- Housing of a 0.65 kW air-cooled router spindle. Datum: front face and tool axis; x across, y up, z rearwards, in mm.
- Carriage: flat face at y -30; M5 screws at x ±28, z 27.5 and 127.5, entering 12 at most; 5 mm pins at (x -28, z 42.5) and (28, 112.5), 5 proud.
- Stator: steel, 55.08 across, z 33 to 123, put in from the front; gives off most of 160 W and reacts 0.56 N m.
- Nose: 55.18 spigot, 7 long; M4 at (±17.5, 27) and (±20, -24.5).
- Rear shield at z 155: 53.46 spigot, 13 long; M3 at (±19.5, ±23.5).
- Fan cover at z 155: M4 at (±28, 20.5) and (±28, -23.5). It delivers 7 l/s of air, which must not enter the motor.
- Connector on top: two M3, 30 apart, at z 15; leads pass an 8 mm grommet at z 13.5; earth screw M3.
- Width at most 80. 2,000 a year.

Heat and air run the whole length, so the part is an extruded profile in 6063-T6, sawn, machined and anodised. A tube with a 2 mm wall holds the stator. Closed channels of about 420 mm² lie beside it and in the upper corners, behind a 1.8 mm skin.

The bore steps from 55.2 to 55 to 53.5 mm, all cut from the front, so both bearing carriers line up. The 0.75 mm step at z 123 stops the stator, which is 0.08 mm tight and goes into the heated body.

Underneath, two milled feet stand 0.2 mm proud of the middle, where the stator swells the 2.3 mm floor. The M5 threads break into the channels, so screws that enter 12 mm do not bottom. On top, a 39 mm wide pad, 6 mm high, gives depth for the connector's threads. A 14 mm well leaves a thin web for the grommet. A threaded hole at z 38 takes a set screw that secures the stator if the body overheats.

The model, in CadQuery:

```python
"""Body."""

import cadquery as cq

BODY_W, BODY_H, BODY_L = 68, 60, 155
PAD_W, PAD_H, PAD_BLEND = 39, 6, 2
AXIS_H = BODY_H / 2
PAD_TOP = AXIS_H + PAD_H  # over the axis
SPIGOT_D, BORE, SHIELD_D = 55.2, 55, 53.5  # H7 seats of nose, stator and shield; the stator goes in up to the last step
LEAD_IN, LEAD_IN_L = 53.7, 6.5  # eased at the rear mouth
SKIN, TUBE_D, CHANNEL_UP, CHANNEL_DOWN, CELL_W, CELL_H = 1.8, 59, 17, 20, 8.5, 4  # air channels beside the stator tube and in the upper corners
NOSE_SCREWS = [(-17.5, 27), (17.5, 27), (20, -24.5), (-20, -24.5)]
SHIELD_SCREWS = [(-19.5, 23.5), (19.5, 23.5), (19.5, -23.5), (-19.5, -23.5)]
PORTS = [(-28, 20.5), (28, 20.5), (28, -23.5), (-28, -23.5)]  # M4 for the cover
FOOT_STOCK, HOLLOW_W, HOLLOW = 0.5, 40, 0.2  # the underside is milled to two feet, clear of the floor that the stator swells
MOUNT_X, DOWEL_D, DOWEL_DEEP = 28, 5, 7
MOUNTS = [(s * MOUNT_X, z) for s in (-1, 1) for z in (27.5, 127.5)]  # M5 for the carriage, through the feet into the air channels
DOWELS = [(-MOUNT_X, 42.5), (MOUNT_X, 112.5)]  # H7, for the carriage's round and diamond pin
TAP_DRILL = {3: 2.5, 4: 3.3, 5: 4.2}
NOSE_TAP, SHIELD_TAP, PORT_TAP, MOUNT_TAP = 10, 8, 12, AXIS_H - CHANNEL_DOWN  # thread depths
PILOT = 2  # drilled beyond the thread
PLUG_AT, PLUG_PITCH = 15, 30  # 21 x 21 bulkhead housing: two M3, 30 apart
LEAD_D, LEAD_AT, LEAD_WELL, LEAD_WELL_DEEP, EARTH = 8, 13.5, 14, 7, (6.5, 23)  # the well leaves a web for the grommet
PAD_TAP = 7.5
CORE_AT = 33
CORE_L = 90
GRUB_AT = 38
CORE_END = CORE_AT + CORE_L


def drilled(d, depth):
    """A blind hole with the drill's point, from z = 0 down."""
    return (
        cq.Workplane("XZ")
        .polyline([(0, 0), (d / 2, 0), (d / 2, -depth), (0, -depth - 0.18 * d)])
        .close()
        .revolve(360, (0, 0, 0), (0, 1, 0))
    )


def tapped(size, depth):
    return drilled(TAP_DRILL[size], depth + PILOT).union(cq.Workplane("XY").circle(size / 2).extrude(-depth))


def placed(tool, points, turn=0):
    """The tool at each point, turned about X."""
    return cq.Workplane("XY").newObject(
        [tool.val().moved(cq.Location(cq.Vector(*p), cq.Vector(1, 0, 0), turn)) for p in points]
    )


channels = (
    cq.Workplane("XY")
    .center(0, (CHANNEL_UP - CHANNEL_DOWN) / 2)
    .rect(BODY_W - 2 * SKIN, CHANNEL_UP + CHANNEL_DOWN)
    .extrude(BODY_L)
    .cut(cq.Workplane("XY").circle(TUBE_D / 2).extrude(BODY_L))
    .union(
        cq.Workplane("XY")
        .pushPoints([(s * (BODY_W - 2 * SKIN - CELL_W) / 2, AXIS_H - SKIN - CELL_H / 2) for s in (-1, 1)])
        .rect(CELL_W, CELL_H)
        .extrude(BODY_L)
    )
    .edges("|Z")
    .filter(lambda e: abs(e.Center().y) > 1)
    .fillet(1)
)

body = (
    cq.Workplane("XY")
    .polyline([
        (-BODY_W / 2, -AXIS_H - FOOT_STOCK),
        (BODY_W / 2, -AXIS_H - FOOT_STOCK),
        (BODY_W / 2, AXIS_H),
        (PAD_W / 2, AXIS_H),
        (PAD_W / 2, PAD_TOP),
        (-PAD_W / 2, PAD_TOP),
        (-PAD_W / 2, AXIS_H),
        (-BODY_W / 2, AXIS_H),
    ])
    .close()
    .extrude(BODY_L)
    .edges("|Z")
    .filter(lambda e: abs(e.Center().x) > PAD_W / 2 + 1 or e.Center().y > AXIS_H + 1)
    .fillet(1)
    .edges("|Z")
    .filter(lambda e: abs(e.Center().x) < PAD_W / 2 + 0.1 and abs(e.Center().y - AXIS_H) < 0.1)
    .fillet(PAD_BLEND)
    .cut(channels)
    .cut(cq.Workplane("XY").circle(SHIELD_D / 2).extrude(BODY_L))
)
for d, z0, z1 in (SPIGOT_D, 0, CORE_AT - 1), (BORE, 0, CORE_END), (LEAD_IN, BODY_L - LEAD_IN_L, BODY_L):
    body = body.cut(cq.Workplane("XY", origin=(0, 0, z0)).circle(d / 2).extrude(z1 - z0))

# the feet
body = body.cut(
    cq.Workplane("XY", origin=(0, -AXIS_H - FOOT_STOCK, 0)).rect(2 * BODY_W, 2 * FOOT_STOCK).extrude(BODY_L)
).cut(
    cq.Workplane("XY", origin=(0, -AXIS_H, 0)).rect(HOLLOW_W, 2 * HOLLOW).extrude(BODY_L)
)

# the ends
body = (
    body.cut(placed(tapped(4, NOSE_TAP), [(x, y, 0) for x, y in NOSE_SCREWS], 180))
    .cut(placed(tapped(3, SHIELD_TAP), [(x, y, BODY_L) for x, y in SHIELD_SCREWS]))
    .cut(placed(tapped(4, PORT_TAP), [(x, y, BODY_L) for x, y in PORTS]))
)

# the underside
body = (
    body.copyWorkplane(cq.Workplane("XZ", origin=(0, -AXIS_H, 0)))
    .pushPoints(MOUNTS)
    .hole(5, MOUNT_TAP + 1)
    .cut(placed(drilled(DOWEL_D, DOWEL_DEEP), [(x, -AXIS_H, z) for x, z in DOWELS], 90))
)

# the pad
body = (
    body.cut(placed(tapped(3, PAD_TAP), [(s * PLUG_PITCH / 2, PAD_TOP, PLUG_AT) for s in (-1, 1)], -90))
    .copyWorkplane(cq.Workplane("ZX", origin=(0, PAD_TOP, 0)))
    .moveTo(EARTH[1], EARTH[0])
    .hole(3, 2 * PAD_H)
    .moveTo(GRUB_AT, 0)
    .hole(4, 2 * PAD_H)
    .moveTo(LEAD_AT, 0)
    .cboreHole(LEAD_D, LEAD_WELL, LEAD_WELL_DEEP, 2 * PAD_H)
)

result = body
```
